This part closes the underside of a plug-in relay and carries five 0.8 mm terminals and the magnet's yoke, at -40 to 85 °C. From its centre and outer face (z = 0), two blades with 8 mm roots lie along x at y = -10 (terminal 87) and -2 (87a); three 6.3 mm blades lie along y, at x = ±8.4, y = -1.6 and at x = 0, y = 7.9. Their 1.25 mm shoulders rest at z = 2.4, and lugs raised after fitting bear from outside. The blade at y = 7.9, terminal 30, has a shoulder only toward -y; on its other side it bends, with a 1 mm inner radius, into a 0.8 mm strap that also rests at z = 2.4 and runs along x at y = 10 to 10.8, as far as x = 5.2. The yoke's prongs, 2.5 x 1.5 mm and barbed to 3.1 mm, stand at x = ±8.25, y = 9.25, from z = 2.5 to shoulders at z = 7.75. A cover measuring 25.5 x 26.3 mm outside and 22.7 x 24.3 mm inside lands at z = 1.6, with recesses 14.4 mm long and 0.23 mm deep in its x walls at z = 2.7. Each blade sees 60 N, and the socket pulls with 150 N; 1,000,000 are needed a year.

Everything locates from this one piece, so it is a single PBT-GF30 moulding. A 1.6 mm flange meets the cover's rim, and a plug rises inside it to 3.6 mm with 0.1 mm play a side. Four small ribs crush to centre it.

Each x side has a catch 14 mm long. The flange is notched 16 mm wide below it, so that mould steel can form the catch without a slide.

Slots are 0.9 mm wide for the 0.8 mm strip. Pointed ribs leave 0.7 mm between them; they crush as the terminal enters, which grips it without stretching the slot's walls much. Seats at 2.4 mm take the shoulders, and outside pockets 1 mm deep give three of the terminals' lugs room and core out the thick plate.

Two towers rise to 7.75 mm under the yoke's shoulders. Their sockets are 3.0 mm wide, so each barb bites 0.05 mm a side.

CAD program (FreeCAD, mm):

```python
"""Base."""

import FreeCAD as App
import Part
from FreeCAD import Vector
from math import radians, sin, sqrt, tan

WIDTH = 25.5
DEPTH = 26.3
DRAFT = 1
WALL, CATCH_WALL = 1, 1.4  # the two walls that take the catches are thicker
CORNER_R = 2
BLADE_W = 6.3
BLADE_T = 0.8
Y_87, COIL_X = -10, 8.4
Y_87A, Y_COIL, Y_30 = Y_87 + 8, Y_87 + 8.4, Y_87 + 17.9
ROOT_W = 8
LUG_30_W = 3.4
LUG_30_ROOM = 3.8
FLANGE_T, FLANGE_R, NOTCH_W = 1.6, 0.2, 16
POCKET_DEPTH, POCKET_R, POCKET_DRAFT, RECESS_DEPTH = 1, 0.4, 3, 0.6
POCKETS = [(1.2, 10.1, 2.2, 11), (3, 7, -4.6, 1.2), (3, 6.4, -11.7, -5.6)]  # x from, to, y from, to; on both sides
CORNER_POCKET, MIDDLE_POCKET = (7.4, 10.1, -11.2, -5.6), (-2, 2, -8.6, -5.6)
PAD, PAD_H, PAD_R = (4.8, 8.4, 5, 8.6), 0.8, 0.7
FLOOR, PLUG_PLAY, SLOT_PLAY = 3.6, 0.1, 0.1  # inner face of the base and its fits
CRUSH_W, CRUSH_X, BITE, LEAD_IN = 0.4, 2.4, 0.05, 0.3  # pointed crush ribs in every slot, and how far metal bites into plastic
CATCH_L = 14
CATCH_Z = 2.7
CATCH_HOLD = 0.23
CATCH_SLOPE = 20
CATCH_LAND = 0.1
CENTRING_Y = 10.8  # four pointed crush ribs centre the base in the cover, so that neither catch can slip aside
SOCKET_Z, TOWER_WALL, TOWER_Y, SHOCK_GAP = 2.2, 1.1, (7.3, 11.5), 0.15  # two towers take the yoke's prongs
TROUGHS = [(-7.2, 6.5, -0.4, 2.4), (-4, 4, -8.4, -3.6), (-10.1, -6.8, -10.8, -7)]  # coring from inside
BEND_R = 1
EDGE_R = 0.4
SHOULDER = 1.25
SEAT_Z = 2.4
STRAP_Y = 10
STRAP_END = 5.2
CONTACT_H = 0.7
GAP, OVERTRAVEL, NC_ARM_Z = 0.4, 0.3, 4.4  # set by bending the arms of 87 and 87a before the cover goes on
EYE_T = 0.4
YOKE_T = 1.5
YOKE_W = 19
YOKE_Y = 10
PRONG_W = 2.5
BARB = 0.3
ARMATURE_T = 1.5
ARMATURE_W = 11
HINGE_PLAY = 0.2
LEAF_T = 0.2
NC_FACE = NC_ARM_Z + BLADE_T + CONTACT_H
POLE_Z = NC_FACE + CONTACT_H + EYE_T + LEAF_T + ARMATURE_T + GAP + OVERTRAVEL
LEG_X, PRONG_X = ARMATURE_W / 2 + HINGE_PLAY, (YOKE_W - PRONG_W) / 2
TOWER_Z = POLE_Z - ARMATURE_T - SHOCK_GAP  # the yoke's shoulders stand here, and a knock throws the armature's ears no further
PLUG_W, PLUG_D = WIDTH - 2 * (CATCH_WALL + PLUG_PLAY), DEPTH - 2 * (WALL + PLUG_PLAY)
CATCH_X = WIDTH / 2 - CATCH_WALL - (CATCH_Z - FLANGE_T) * tan(radians(DRAFT)) + CATCH_HOLD
ARM_W = ROOT_W + 2 * SHOULDER
STRAP_X = STRAP_Y - Y_30 - BEND_R  # where the strap of terminal 30 starts to bend

ORIGIN, X, Y, Z = Vector(0, 0, 0), Vector(1, 0, 0), Vector(0, 1, 0), Vector(0, 0, 1)
XY, XZ, YZ = App.Rotation(), App.Rotation(X, 90), App.Rotation(Y, Z, X)


def mirrored(half):
    return [(-x, y, r) for x, y, r in reversed(half)]


def rounded(corners):
    """A face in the XY plane from its corners, each with x, y and radius."""
    points = [Vector(x, y, 0) for x, y, r in corners]
    count = len(points)
    bends = []
    for i, point in enumerate(points):
        r = corners[i][2]
        before = (points[i - 1] - point).normalize()
        after = (points[(i + 1) % count] - point).normalize()
        half = before.getAngle(after) / 2
        middle = point + (before + after).normalize() * (r / sin(half) - r)
        bends.append((point + before * (r / tan(half)), middle, point + after * (r / tan(half))))
    edges = []
    for i, (start, middle, end) in enumerate(bends):
        if corners[i][2]:
            edges.append(Part.Arc(start, middle, end).toShape())
        edges.append(Part.LineSegment(end, bends[(i + 1) % count][0]).toShape())
    return Part.Face(Part.Wire(edges))


def outline(plane, right, left=None):
    """A stamped outline on the plane, from its right half and, if that differs, its left."""
    face = rounded(right + mirrored(left or right))
    face.Placement = App.Placement(ORIGIN, plane)
    return face


def patch(z, x0, x1, y0, y1, r=0):
    """A rectangle between its edges, at height z."""
    return rounded([(x0, y0, r), (x1, y0, r), (x1, y1, r), (x0, y1, r)]).translated(Vector(0, 0, z))


def tapered(height, draft, z, x0, x1, y0, y1, r):
    """A block that stands on a patch and narrows upwards."""
    inset = height * tan(radians(draft))
    foot = patch(z, x0, x1, y0, y1, r)
    head = patch(z + height, x0 + inset, x1 - inset, y0 + inset, y1 - inset, r - inset)
    return Part.makeLoft([foot.OuterWire, head.OuterWire], True, True)


def both_ways(face, reach):
    """The face extruded by the vector reach to either side."""
    return face.translated(reach * -1).extrude(reach * 2)


def soften(solid, r, end):
    """Round the edges of the lowest (end=min) or highest (end=max) face."""
    face = end(solid.Faces, key=lambda f: f.CenterOfMass.z)
    return solid.makeFillet(r, face.Edges)


def across(shape):
    """The shape's mirror image on the other side of the base."""
    return shape.mirror(ORIGIN, X)


def seated(width):
    """Half the outline of a blade's slot, with a seat for its shoulder."""
    side = (width + SLOT_PLAY) / 2
    return [(side, 0, 0), (side, SEAT_Z, EDGE_R), (side + SHOULDER, SEAT_Z, 0), (side + SHOULDER, FLOOR, 0)]


def ribbed_slot(thickness, rib_xs, right, left=None):
    """A slot with a flared mouth; pointed ribs on both faces grip the strip, and crush before the slot's walls are strained."""
    wall, crest, bottom, top = (thickness + SLOT_PLAY) / 2, thickness / 2 - BITE, right[0][1], right[-1][1]
    flare = outline(YZ, [(wall, bottom, 0), (wall, top - LEAD_IN, 0), (wall + LEAD_IN / 2, top, 0)])
    slot = both_ways(outline(XZ, right, left), Y * thickness).common(both_ways(flare, X * ARM_W))
    lead_in = both_ways(outline(YZ, [(crest, top - 2 * LEAD_IN, 0), (wall, top - LEAD_IN, 0)]), X * ARM_W)
    for x in rib_xs:
        for s in (1, -1):
            tip = Vector(x, s * crest, bottom)
            triangle = Part.makePolygon(
                [tip, Vector(x + CRUSH_W / 2, s * wall, bottom), Vector(x - CRUSH_W / 2, s * wall, bottom), tip]
            )
            rib = Part.Face(triangle).extrude(Vector(0, 0, top - LEAD_IN - bottom))
            slot = slot.cut(rib.cut(lead_in))
    return slot


# the notches let the mould form the catches
plug_x, plug_y, rib = PLUG_W / 2, PLUG_D / 2, PLUG_PLAY + BITE
flange = outline(
    XY,
    [
        (WIDTH / 2, -DEPTH / 2, CORNER_R),
        (WIDTH / 2, -NOTCH_W / 2, 0),
        (plug_x, -NOTCH_W / 2, 0),
        (plug_x, NOTCH_W / 2, 0),
        (WIDTH / 2, NOTCH_W / 2, 0),
        (WIDTH / 2, DEPTH / 2, CORNER_R),
    ],
)
base = soften(flange.extrude(Vector(0, 0, FLANGE_T)), FLANGE_R, min)
plug_h = FLOOR - FLANGE_T
plug = tapered(plug_h, DRAFT, FLANGE_T, -plug_x, plug_x, -plug_y, plug_y, CORNER_R - WALL)
tip = Vector(plug_x + rib, 0, FLANGE_T)
triangle = Part.makePolygon(
    [tip, Vector(plug_x - rib, 2 * rib, FLANGE_T), Vector(plug_x - rib, -2 * rib, FLANGE_T), tip]
)
# both flanks of a rib have the draft, so its crest leans in more
centring_rib = Part.Face(triangle).extrude(Vector(-sqrt(2) * plug_h * tan(radians(DRAFT)), 0, plug_h))
for shape in (centring_rib, across(centring_rib)):
    for y in (-CENTRING_Y, CENTRING_Y):
        plug = plug.fuse(shape.translated(Vector(0, y, 0)))
base = base.fuse(plug)

# the catches keep the cover's walls sprung
root, tip, slope = CATCH_X - 2 * CATCH_HOLD, CATCH_X + BITE, tan(radians(CATCH_SLOPE))
profile = [(x, CATCH_Z + (x - CATCH_X) * slope) for x in (root, tip)] + [(tip, CATCH_Z + CATCH_LAND), (root, FLOOR)]
catch = Part.Face(Part.makePolygon([Vector(x, -CATCH_L / 2, z) for x, z in profile + profile[:1]]))
catch = catch.extrude(Vector(0, CATCH_L, 0))
base = base.fuse(catch).fuse(across(catch)).removeSplitter()

# outer face: pockets between ribs, two pads, and a recess outside each coil blade
for pocket in POCKETS + [(-x1, -x0, y0, y1) for x0, x1, y0, y1 in POCKETS] + [CORNER_POCKET, MIDDLE_POCKET]:
    base = base.cut(soften(tapered(POCKET_DEPTH, POCKET_DRAFT, 0, *pocket, POCKET_R), POCKET_R / 2, max))
pad = soften(patch(POCKET_DEPTH, *PAD, PAD_R).extrude(Vector(0, 0, -PAD_H)), POCKET_R / 2, min)
base = base.fuse(pad).fuse(across(pad))
recess = patch(
    0, COIL_X, WIDTH / 2, Y_COIL - (BLADE_W + SLOT_PLAY) / 2, Y_COIL + (BLADE_W + SLOT_PLAY) / 2
).extrude(Vector(0, 0, RECESS_DEPTH))
base = base.cut(recess).cut(across(recess))
# room for the lug of 30
base = base.cut(
    patch(0, 0, LUG_30_W / 2, Y_30 - LUG_30_ROOM / 2, Y_30 + LUG_30_ROOM / 2).extrude(Vector(0, 0, POCKET_DEPTH))
)

# blade slots
ribs, plain = (-CRUSH_X, CRUSH_X), [((BLADE_W + SLOT_PLAY) / 2, z, 0) for z in (0, FLOOR)]
contact_slot = ribbed_slot(BLADE_T, ribs, seated(ROOT_W))
for y in (Y_87, Y_87A):
    base = base.cut(contact_slot.translated(Vector(0, y, 0)))
coil_slot = ribbed_slot(BLADE_T, ribs, seated(BLADE_W)).rotated(ORIGIN, Z, 90)
for x in (-COIL_X, COIL_X):
    base = base.cut(coil_slot.translated(Vector(x, Y_COIL, 0)))
slot_30 = ribbed_slot(BLADE_T, ribs, plain, seated(BLADE_W)).rotated(ORIGIN, Z, 90)
base = base.cut(slot_30.translated(Vector(0, Y_30, 0)))

# inner face: coring, a groove for the strap of 30, and a tower with a socket for each prong of the yoke
for trough in TROUGHS:
    base = base.cut(patch(FLOOR, *trough, PAD_R).extrude(Vector(0, 0, -POCKET_DEPTH)))
for groove in [
    (-BLADE_T, BLADE_T + BEND_R, Y_30 + STRAP_X - SLOT_PLAY, Y_30 + (BLADE_W + SLOT_PLAY) / 2),
    (0, STRAP_END + SLOT_PLAY, STRAP_Y - SLOT_PLAY, STRAP_Y + BLADE_T + SLOT_PLAY),
]:
    base = base.cut(patch(SEAT_Z, *groove).extrude(Vector(0, 0, FLOOR - SEAT_Z)))
side = PRONG_W / 2 + BARB - BITE
tower = tapered(TOWER_Z - FLOOR, DRAFT, FLOOR, LEG_X, PRONG_X + side + TOWER_WALL, *TOWER_Y, POCKET_R)
base = base.fuse(tower).fuse(across(tower))
socket = ribbed_slot(YOKE_T, [0], [(side, SOCKET_Z, 0), (side, TOWER_Z, 0)])
for x in (-PRONG_X, PRONG_X):
    base = base.cut(socket.translated(Vector(x, YOKE_Y - YOKE_T / 2, 0)))

result = base.removeSplitter()
Part.show(result)
```
